Inner half of a walking toy's left shin. Datum is the knee axis: x back, y up, z outward from the seam with the outer half. The thigh ends in a round tongue, radius 12.7, z ±14.2, with a bore tapering from 8.35 mm at its inner face to 7.65 mm at its outer. The foot swings about (14.5, −74.15); its inner face lies at z −19.6, with a bore of 7.55 mm at z −15 that widens toward you. The outer half brings 5.5 mm bosses, piloted for 2.6 mm screws, at (0, 0) to z 13.5 and at (−9.6, −46.8) to z 14; a 2.4 mm peg at (29, −35) to z −21; and at (19.5, 0) a 5 mm link pin ending at z −6.9, which needs support beyond z −4.3. Two 1 mm leads to the foot's motor come down from the thigh just ahead of the knee axis, within 1 mm of the seam, and run on through the shin. The other leg passes at z −45. One leg may carry 18 N. Yearly need: 120,000.

This half can carry the knee's pivot itself. A tube grows from its wall right through the thigh's tongue to z 14.3, 7.5 mm across there and about 8.2 mm at the tongue's near face. It tapers with the bore, so the play stays 0.15 mm. At 18 N the pressure is small, and a steel pin would add nothing. The same tube takes the knee screw, and its cup locates the outer half's boss. A second tube does this lower down.

The shell is injection-moulded ABS with 1.6 mm walls. A hollow 7.4 mm pin enters the foot's bore. Crossed ribs back the ears at z −14.5 and −20, leaving 0.3 and 0.4 mm beside thigh and foot.

A 7.6 mm post from z −4.6 holds the link pin's end, so the pin doesn't hang from one side. A 2.65 mm hole at the calf takes the peg. The ankle's ear reaches z −31, clear of the other leg.

The part in CadQuery (millimetres):

```python
"""Left shin inner."""

import math
import cadquery as cq

Vector = cq.Vector


def lean(degrees):
    return math.tan(math.radians(degrees))


def pair(value):
    return value if isinstance(value, tuple) else (value, value)


WALL = 1.6
DRAFT = 2  # shells
TAPER = 0.7  # ribs, bosses, pins and bores
SHUT_OFF = 3  # edges of windows, notches and open ends, where cavity and core shut on each other
RIB = 1.2
PLAY = 0.25  # running clearance
SMOOTH = 99  # an ease that runs from one corner into the next
ANKLE = (14.5, -74.15)
KNEE_R, KNEE_IN, KNEE_OUT = 13, 14.5, 25.5  # the shin's ears: radius, inner face, outer face
# rows: y at the front and rear, x at the front and rear, depth, bevel, drop, ease
SHIN = [((-3.6, -4), -24, 16, 19.5, 4, 3, 0), ((-10, -12), -29.5, 24, 22.5, 5, 4, 1.5), ((-30, -28), -21, 35, 24, 5.5, 4, SMOOTH),
        ((-48, -50), -18, 43, 26.5, (6, 8), 5, SMOOTH), ((-62, -66), -18, 43.5, 27, (6, 8), 5, 2), ((-67, -70.5), -15, 41, 25.5, 5, 4, 0)]
POUCH = [((1, 11), 8, 26.5, 14, (2.5, 3), 3, 0), ((-4, 1), 7.5, 28.5, 14.3, (2.5, 4), 3.5, 4), ((-14, -13), 7, 24, 14, (2.5, 3), 3, 0)]
ANKLE_R, ANKLE_IN, ANKLE_OUT = 17, 20, 31
BIG = (2.6, 5.3, 1.6)  # screw: diameter, well, floor
PEG_D = 2.4
CUP = 0.8
CUP_PLAY = 0.1
LEAD_IN = 0.3
KNEE_PIN = (19.5, 0)
LINK_PIN_D = 5
LINK_HALF = 4.3
ANKLE_PIN_D = 7.4
LINK_PLAY = 0.1
SHIN_SCREWS = [((0, 0), 13.5), ((-9.6, -46.8), 14)]
SHIN_PEG = (29, -35)


def mitres(outline):
    """For each corner, its shift when all edges move inward by 1."""
    sides = list(zip(outline, outline[1:] + outline[:1]))
    hand = math.copysign(1, sum(a.cross(b).z for a, b in sides))
    n = [Vector(0, 0, hand).cross((b - a).normalized()) for a, b in sides]
    return [(a + b) * (1 / (1 + a.dot(b))) for a, b in zip(n[-1:] + n, n)]


def slab(at, long, wide, z0, z1, draft=TAPER, turn=0):
    """A drafted bar: its rectangle holds at z0 and narrows toward z1."""
    less = 2 * abs(z1 - z0) * lean(draft)
    return (
        cq.Workplane("XY", origin=(*at, z0))
        .transformed(rotate=(0, 0, turn))
        .rect(long, wide)
        .workplane(offset=z1 - z0)
        .rect(long - less, wide - less)
        .loft(ruled=True)
    )


def spun(profile, at=(0, 0), side=1):
    """A profile of (radius, height) revolved about Z; its ends are closed to the axis."""
    points = [(0, profile[0][1]), *profile, (0, profile[-1][1])]
    return (
        cq.Workplane(cq.Plane(origin=(*at, 0), xDir=(0.8, 0.6, 0), normal=(0.6, -0.8, 0)))
        .polyline([(r, side * z) for r, z in points])
        .close()
        .revolve(360, (0, 0, 0), (0, 1, 0))
    )


def post(at, d, z0, z1, draft=TAPER):
    """A round boss, pin or hole: d holds at z0 and narrows toward z1."""
    return spun([(d / 2, z0), (d / 2 - abs(z1 - z0) * lean(draft), z1)], at)


def eased(points, eases):
    """A polyline with eased corners, as the control points of straight and curved stretches."""
    cuts, out = [], []
    for i in range(len(points) - 1):
        j = i + 1
        run = points[j] - points[i]
        a, b = (min(eases[k] / run.Length, 0.42) for k in (i, j))
        if eases[i] == eases[j] == SMOOTH:
            a, b = 0.5, 0.5
        elif eases[i] == SMOOTH:
            a = 1 - b
        elif eases[j] == SMOOTH:
            b = 1 - a
        cuts.append([points[i] + run * a, points[j] - run * b])
    for i, cut in enumerate(cuts):
        if eases[i]:
            out.append([cuts[i - 1][1], points[i], cut[0]])
        if SMOOTH not in (eases[i], eases[i + 1]):
            out.append(cut)
    return out


def inward(rings, wall, past):
    """The rings of a cage moved inward by the wall; an end with a past runs out by that much."""
    count = len(rings[0])
    middle = sum((p for ring in rings for p in ring), Vector()) * (1 / (len(rings) * count))
    area, toward = {}, 0
    for i in range(len(rings) - 1):
        for j in range(count - 1):
            a, b, c, d = rings[i][j], rings[i][j + 1], rings[i + 1][j + 1], rings[i + 1][j]
            area[i, j] = (c - a).cross(d - b)
            toward += area[i, j].dot(middle - a)
    hand = math.copysign(1, toward)
    out = []
    for i, ring in enumerate(rings):
        planes = []
        if i in (0, len(rings) - 1):
            n = sum((a.cross(b) for a, b in zip(ring, ring[1:] + ring[:1])), Vector()).normalized()
            planes = [(n * math.copysign(1, n.dot(middle - ring[0])), wall if past[i > 0] is None else -past[i > 0], 1e8)]
        moved = []
        for j, p in enumerate(ring):
            near = [area[key].normalized() * hand for key in ((i - 1, j - 1), (i - 1, j), (i, j - 1), (i, j)) if key in area]
            terms = planes + [(n, wall, 40 if abs(n.z) < 0.1 else 1) for n in near]
            terms += [(Vector(*e), 0, 0.03) for e in ((1, 0, 0), (0, 1, 0), (0, 0, 1))]
            a, b, c = (sum((n * (w * n.toTuple()[k]) for n, _, w in terms), Vector()) for k in range(3))
            goal = sum((n * (w * d) for n, d, w in terms), Vector())
            on_rim = j in (0, count - 1)
            if on_rim:  # the rim stays in the parting plane
                a, b, c, goal = Vector(a.x, a.y, 0), Vector(b.x, b.y, 0), Vector(0, 0, 1), Vector(goal.x, goal.y, 0)
            shift = Vector(goal.dot(b.cross(c)), a.dot(goal.cross(c)), a.dot(b.cross(goal))) * (1 / a.dot(b.cross(c)))
            q = p + shift
            if not on_rim:
                for n, d, _ in planes:
                    q = q + n * (d - n.dot(shift))
            moved.append(q)
        out.append(moved)
    return out


def stroke(points):
    """A line through 2 points, or a Bezier curve over 3."""
    return cq.Edge.makeLine(*points) if len(points) == 2 else cq.Edge.makeBezier(list(points))


def on_stroke(points, t):
    """The point at t on the Bezier curve over 3 points."""
    p, q, r = points
    return p * (1 - t) ** 2 + q * (2 * t * (1 - t)) + r * t ** 2


def flat_face(stretches):
    return cq.Face.makeFromWires(cq.Wire.assembleEdges([stroke(s) for s in stretches]))


def patch(net):
    """A smooth face over 2 or 3 rows of 2 or 3 control points."""
    a, b, c, d = net[0][0], net[0][-1], net[-1][-1], net[-1][0]
    columns = list(zip(*net))
    if len(net) == len(columns) == 2 and abs((b - a).cross(d - a).normalized().dot(c - a)) < 1e-8:
        return cq.Face.makeFromWires(cq.Wire.makePolygon([a, b, c, d], close=True))
    if len(net) == 2:
        return cq.Face.makeRuledSurface(stroke(net[0]), stroke(net[1]))
    if len(columns) == 2:
        return cq.Face.makeRuledSurface(stroke(columns[0]), stroke(columns[1]))
    border = cq.Wire.assembleEdges([stroke(s) for s in (net[0], columns[-1], net[-1][::-1], columns[0][::-1])])
    steps = (0.25, 0.5, 0.75)
    inner = [on_stroke([on_stroke(row, t) for row in net], u) for t in steps for u in steps]
    return cq.Face.makeNSidedSurface(border.Edges(), inner)


def cage(rings, across, along, wall=0, past=(None, None)):
    """A solid lofted through rings of corner points, flat at both ends, its edges eased across and along. The rings start and end in the parting plane."""
    if wall:
        rings = inward(rings, wall, past)
        across, along = ([e if e > 2 else 0 for e in eases] for eases in (across, along))
    sections, faces = [eased(ring, across) for ring in rings], []
    for stretch in zip(*sections):
        for net in zip(*(eased(column, along) for column in zip(*stretch))):
            faces.append(patch(net))
    first, last = ([ring[0], ring[-1]] for ring in (rings[0], rings[-1]))
    faces.append(flat_face(sections[0] + [first]))
    faces.append(flat_face(sections[-1] + [last]))
    faces.append(flat_face(eased([r[0] for r in rings], along) + eased([r[-1] for r in rings], along) + [first, last]))
    return cq.Workplane(obj=cq.Solid.makeSolid(cq.Shell.makeShell(faces)))


def limb(rows, rim, wall=0, crown=0, ease=1.5, past=(None, None)):
    """One half of a faceted link, through its rows. With wall: the room inside it. rim: the row at an open end, which leans as a shut-off."""
    ends = [(Vector(r[1], r[0][0], 0), Vector(r[2], r[0][1], 0)) for r in rows]
    outline = [e[0] for e in ends] + [e[1] for e in reversed(ends)]
    leans = [m * lean(DRAFT) for m in mitres(outline)]
    # the rim's corners move back along the sides
    beside, across = rim + (1 if rim == 0 else -1), (ends[rim][1] - ends[rim][0]).normalized()
    for k, j in ((rim, beside), (-1 - rim, -1 - beside)):
        back = outline[j] - outline[k]
        leans[k] = leans[k] + back * ((lean(SHUT_OFF) - lean(DRAFT)) / back.cross(across).Length)
    rings = []
    for k, (row, (front, rear)) in enumerate(zip(rows, ends)):
        deep, bevels, drop = row[3], pair(row[4]), row[5]
        way = (rear - front).normalized()
        halves = [
            [p + m * h + way * u + Vector(0, 0, -h) for u, h in ((0, 0), (0, deep - drop), (bevel, deep))]
            for p, m, bevel in ((front, leans[k], bevels[0]), (rear, leans[-1 - k], -bevels[1]))
        ]
        top = []
        if crown:
            top = [(halves[0][2] + halves[1][2]) * 0.5 + (leans[k] + leans[-1 - k]) * (crown / 2) + Vector(0, 0, -crown)]
        rings.append(halves[0] + top + halves[1][::-1])
    if crown:  # the crowned ends stay flat
        for ring in (rings[0], rings[-1]):
            n = (ring[-1] - ring[0]).cross(ring[2] - ring[0]).normalized()
            ring[3] = ring[3] - n * n.dot(ring[3] - ring[0])
    return cage(rings, [0, ease, ease, *[SMOOTH] * bool(crown), ease, ease, 0], [r[6] for r in rows], wall, past)


def ear(at, r, z1, wall=0):
    """A round cap over a joint, with a bevelled rim."""
    return spun([(r - wall + 0.2, 0), (r - wall - 0.2, z1 - 2.2 - wall / 2), (r - 2.4 - wall / 2, z1 - wall)], at, -1)


def half(wall=0):
    """The outside of the half shell. With wall: the room inside it."""
    return (
        limb(SHIN, len(SHIN) - 1, wall, 2, past=(None, 0))
        .union(limb(POUCH, 0, wall, past=(0, None)))
        .union(ear((0, 0), KNEE_R, KNEE_OUT, wall))
        .union(ear(ANKLE, ANKLE_R - 0.3, ANKLE_OUT, wall))
    )


def link_socket(root, tip, at):
    """A drafted socket for the thigh link's pin, which has its true size in the link's middle; root and tip are measured from there."""
    r = lambda z: (LINK_PIN_D + LINK_PLAY) / 2 + z * lean(TAPER)
    return spun([(r(root), root), (r(tip), tip + LEAD_IN), (r(tip) - LEAD_IN, tip)], at)


def fork(at, r, z):
    """The room for a tongue, round the post in its middle."""
    return post(at, 2 * r, -z, 0, -SHUT_OFF).cut(post(at, 13, 1, -40, 0))


screw_d, well, floor = BIG

# bosses and ribs that stay standing in the room
bosses = [post(at, well + 2.2, meet + CUP, -48, -TAPER) for at, meet in SHIN_SCREWS]
keep = [*bosses, post(ANKLE, ANKLE_PIN_D, -15.5, -40, -TAPER)]
keep += [slab(at, 12, RIB, -z, -40, -TAPER, a) for at, z in (((0, 0), KNEE_IN), (ANKLE, ANKLE_IN)) for a in (45, 135)]
keep += [post(KNEE_PIN, LINK_PIN_D + 2.6, -LINK_HALF - 0.3, -30, -TAPER)]
keep += [post(SHIN_PEG, 5, -18.5, -40, -TAPER)]

# a half shell: the outside less its room
room = half(WALL)
for k in keep:
    room = room.cut(k)
body = half().cut(room)

# the screw bosses reach past the parting plane
above = cq.Workplane("XY").box(800, 800, 99, centered=(True, True, False))
for b in bosses:
    body = body.union(b.intersect(above))

# sockets for the peg, the ankle's pin and the thigh link
body = (
    body.cut(post(SHIN_PEG, PEG_D + PLAY, -17, -21.5, 0))
    .cut(post(ANKLE, 4.4, -14, -ANKLE_OUT + 2.6))
    .cut(link_socket(1, -12.4, KNEE_PIN))
)

# recesses in the ears' outer faces
body = body.cut(spun([(8.6, ANKLE_OUT - 0.4), (9.4, ANKLE_OUT + 0.1)], ANKLE, -1))
body = body.cut(
    spun([(6.2, KNEE_OUT - 0.7), (7, KNEE_OUT + 0.1)], side=-1)
    .cut(spun([(4.9, KNEE_OUT - 0.8), (3.6, KNEE_OUT - 0.25), (1.5, KNEE_OUT - 0.05)], side=-1))
)

# screw wells, bores and cups
for at, meet in SHIN_SCREWS:
    body = (
        body.cut(post(at, well, meet - floor, -60, -TAPER))
        .cut(post(at, screw_d + 0.3, meet + 1, meet - floor - 1, 0))
        .cut(post(at, 2 * screw_d + 0.3 + CUP_PLAY, meet, meet + 0.9, -3))
    )

# the forks: round the thigh's tongue and the foot's; the slab cut with them is the slot for the motor's leads
body = (
    body.cut(fork((0, 0), KNEE_R + 0.45, KNEE_IN))
    .cut(fork(ANKLE, ANKLE_R + 0.55, ANKLE_IN))
    .cut(slab((-15, -4), 12, 8, 0, -2.5, SHUT_OFF))
)

result = body
```
